This is a drum's head and also the largest gear in a building kit of module 1, 20° gears. On the robot two stand side by side, 60 mm between axes, and turn each other.

Datum: the axis, and the top face at z = 0.
- It must also mesh with the kit's bevelled gears at right angles.
- It grips a cross axle, 6.8 mm over arms 2.4 mm thick, that comes up from below and may pass through. A child pushes it on and pulls it off.
- The drum's body has its hub top at z = -9.6 and a belt of 27.8 mm radius up to z = -10.5.
- The robot's torso stands 35 mm from the axis.
- Hands land up to 17 mm off the axis. A blocked arm presses there with 7 N.
- For other models it should take 7 mm building pins, a second cross axle and a string, all off centre.
- 40,000 a year.

Two equal gears 60 mm apart at module 1 have 60 teeth each. Their tips reach 31 mm, 4 mm short of the torso. Spur teeth mesh with the twin, and bevelled gaps at the top edge serve gears at right angles.

Acetal resists wear at the teeth and springs at the hub. Moulding forms all 60 teeth in one cavity.

The top is dished 2.8 mm and the underside recessed, which leaves a 1.5 mm web. The blocked arm's moment is 7 x 17 = 119 N mm. Where the web meets the 13.6 mm hub, that alone bends it to about 6 x 119 / (π x 6.8 x 1.5²) = 15 MPa, well within acetal's strength.

Four pin holes and a cross-shaped one stand in bosses at 20 mm radius. The string hole is near the rim.

The hub ends at z = -9.5, just above the drum's body. Slits part it into four fingers, 4.2 mm long, that pinch the axle by 0.08 mm.

The model, in build123d:

```python
"""Drum top."""

import math
from functools import cache
from build123d import *

PITCH = 10  # from hole to hole, and the section of every rod
HALF = PITCH / 2
BORE = 7  # in the middle of a hole
MOUTH, MOUTH_DEPTH = 7.9, 1  # the step at each end of a hole, for the pins' collars and barbs
TUBE = 9.4
DRAFT, CORE_DRAFT = 0.6, 1  # of walls, and of holes, pegs and pockets
PLAY = 0.2
TIGHT = 0.02  # of pegs and fixed pins, which hold by friction and come apart by hand: their moulds are tuned to 0.01, not the usual 0.1
PINCH, PINCH_L, SLIP = 0.08, 1.5, 0.02  # the fingers of a slit hub pinch an axle at their tips; the rest of the bore only drives it
HUB_D, FINGER = 9, 4.2
LEAD_IN = 0.3
CROSS, CROSS_ARM = 6.8, 2.4  # section of the axles
DRUM_TEETH = 60
DRUM_T = 9.5
RIM_T = 7.2
DRUM_HOLES, DRUM_DISH, DRUM_WEB = 20, 23.5, 2.8
X, Y, Z = Vector(1, 0, 0), Vector(0, 1, 0), Vector(0, 0, 1)


def downward(z):
    """A sketch plane at z that extrudes toward -z, with x kept and y reversed."""
    return Plane((0, 0, z), x_dir=X, z_dir=-Z)


def turned(*outline):
    """A solid of revolution about z, from its (r, z) outline."""
    with BuildPart() as body:
        with BuildSketch(Plane.XZ):
            Polygon(*outline, align=None)
        revolve(axis=Axis.Z)
    return body.part


def post(diameter, z0, z1, draft=DRAFT):
    """A round boss that narrows by the draft from z0 toward z1."""
    return turned((0, z0), (diameter / 2, z0), (diameter / 2 - abs(z1 - z0) * math.tan(math.radians(draft)), z1), (0, z1))


def bore(depth):
    """The radius of a building hole, so far below its face."""
    return BORE / 2 + (HALF - depth) * math.tan(math.radians(CORE_DRAFT if depth < HALF else DRAFT))


HOLE_MOUTH = [(MOUTH / 2 + 0.05, 1), (MOUTH / 2 - 0.05, -MOUTH_DEPTH), (bore(MOUTH_DEPTH), -MOUTH_DEPTH)]  # (r, z), with the face at z = 0


@cache
def through_hole(far_mouth=True):
    """A building hole along z through a rod, with a mouth at each end or only at the top."""
    near = [(r, z + HALF) for r, z in HOLE_MOUTH]
    far = [(r, -z) for r, z in near[::-1]] if far_mouth else [(bore(-1), -HALF - 1)]
    return turned((0, HALF + 1), *near, (BORE / 2, 0), *far, (0, -HALF - 1))


def cross(over=CROSS + PLAY, arm=CROSS_ARM + SLIP):
    """The section of a cross bore."""
    with BuildSketch() as section:
        Rectangle(over, arm)
        Rectangle(arm, over)
    return section.sketch


def crossed_plates(*outline):
    """Two plates that cross on z, from the (half thickness, z) outline of each."""
    with BuildPart() as plates:
        for plane in (Plane.XZ, Plane.YZ):
            with BuildSketch(plane):
                Polygon(*outline, *[(-half, z) for half, z in outline[::-1]], align=None)
            extrude(amount=HALF, both=True)
    return plates.part


def cross_bore(length, fingers=0, draft=DRAFT / 2):
    """A bore for an axle, up from z = 0, which grips only at that end. Its slits part the hub there into four fingers so long; without them it is a blind socket."""
    pad, slip, reach = (CROSS_ARM - (PINCH if fingers else TIGHT)) / 2, (CROSS_ARM + SLIP) / 2, (CROSS + PLAY) / 2
    grow, mouth = (length - PINCH_L) * math.tan(math.radians(draft)), length - LEAD_IN
    tips = [(pad + LEAD_IN, 0), (pad, LEAD_IN)] if fingers else [(pad, 0)]
    slits = [(HALF, 0), (HALF, fingers), (reach, fingers)] if fingers else [(reach, 0)]
    with BuildPart() as hole:
        add(crossed_plates(*tips, (pad, PINCH_L), (slip, PINCH_L + 0.5), (slip + grow, mouth), (slip + grow + LEAD_IN, length)))
        add(turned((0, 0), *slits, (reach + grow, length), (0, length)), mode=Mode.INTERSECT)
    return hole.part


def gear_outline(teeth, module, backlash, addendum, dedendum):
    """Involute teeth of 20 degrees, each flank one arc, with a tooth on +x."""
    pitch, pressure = module * teeth / 2, math.radians(20)
    base = pitch * math.cos(pressure)
    radii = pitch - dedendum * module, pitch, pitch + addendum * module

    def half_angle(r):
        roll = math.acos(min(base / r, 1))
        return math.degrees((math.pi * module / 2 - backlash) / (2 * pitch) + math.tan(pressure) - pressure - math.tan(roll) + roll)

    edges = []
    for k in range(teeth):
        at = 360 * k / teeth
        rising, falling = [polar(r, at - half_angle(r)) for r in radii], [polar(r, at + half_angle(r)) for r in radii[::-1]]
        following = polar(radii[0], at + 360 / teeth - half_angle(radii[0]))
        edges += [Edge.make_three_point_arc(*rising), Edge.make_line(rising[-1], falling[0]), Edge.make_three_point_arc(*falling), Edge.make_line(falling[-1], following)]
    return Face(Wire(edges))


def gear_blank(thick, tips):
    """A disc whose edge is bevelled toward z = 0 along the (r, z) points tips."""
    with BuildPart() as blank:
        with BuildSketch(Plane.XZ):
            with BuildLine():
                Polyline(tips[0], (0, 0), (0, -thick), (tips[-1][0], -thick), tips[-1])
                ThreePointArc(*tips) if len(tips) == 3 else Line(*tips)
            make_face()
        revolve(axis=Axis.Z)
    return blank.part


def tooth_gaps(teeth, root_knee, root_end, gap, flare=1):
    """Spur gaps that run out into bevel gaps, whose floor rises from root_knee below the face to the radius root_end on it."""
    root = teeth / 2 - 1.25
    start, way = Vector(root, 0, -root_knee), Vector(root_end - root, 0, root_knee).normalized()
    with BuildPart() as spur:
        with BuildSketch():
            Circle(teeth / 2 + 2)
            add(gear_outline(teeth, 1, 0.15, 1, 1.25), mode=Mode.SUBTRACT)
        extrude(amount=-PITCH)
    with BuildPart() as groove:
        with BuildSketch(Plane(start - way * 2, x_dir=Y, z_dir=-way)):
            Polygon((-gap / 2, 0), (gap / 2, 0), (gap / 2 + flare, 2.6), (-gap / 2 - flare, 2.6), align=None)
        extrude(amount=-2.5 - math.hypot(root - root_end, root_knee))
    return spur.part, [Rot(0, 0, (k + 0.5) * 360 / teeth) * groove.part for k in range(teeth)]


DRUM_TOP_HOLES = [polar(DRUM_HOLES, turn) for turn in (45, 135, 225, 315)]

spline, web, boss = (0, DRUM_HOLES), (-DRUM_WEB, -DRUM_WEB - 1.5), FINGER - DRUM_T
with BuildPart() as gear:
    add(gear_blank(RIM_T, [(27, 0), (31.2, -2.3)]))
    add([post(2 * DRUM_DISH, 0, web[0]), post(54.4, -RIM_T, web[1])], mode=Mode.SUBTRACT)
    with Locations((0.5 - DRUM_DISH, 0)):  # a scallop in the rim, over the string hole
        add(post(5, 0, web[0]), mode=Mode.SUBTRACT)
    with Locations(*DRUM_TOP_HOLES, spline):
        add([post(TUBE, web[0], 0), post(TUBE, web[1], -RIM_T)])
    add([post(13.6, web[1], boss), post(HUB_D, boss, -DRUM_T)])
    with Locations(*[(*at, -HALF) for at in DRUM_TOP_HOLES]):
        add(through_hole(far_mouth=False), mode=Mode.SUBTRACT)
    with Locations(spline):
        add(post(MOUTH - PLAY, 0, -MOUTH_DEPTH), mode=Mode.SUBTRACT)
    with BuildSketch():
        with Locations(spline):
            add(cross())
            add(cross(arm=1.6), rotation=45)
        with Locations((1 - DRUM_DISH, 0)):  # string hole
            Circle(1.75)
    extrude(amount=-RIM_T, mode=Mode.SUBTRACT)
    with Locations((0, 0, -DRUM_T)):
        add(cross_bore(DRUM_T - DRUM_WEB, FINGER), mode=Mode.SUBTRACT)
    with BuildSketch(downward(web[0])):  # cores out the bore's corners
        Circle(5.5)
        add(cross(2 * PITCH, CROSS_ARM + 2), mode=Mode.SUBTRACT)
    extrude(amount=1.3, mode=Mode.SUBTRACT)
    for gaps in tooth_gaps(DRUM_TEETH, 2.9, 25.4, 1):
        add(gaps, mode=Mode.SUBTRACT)

result = gear.part
```
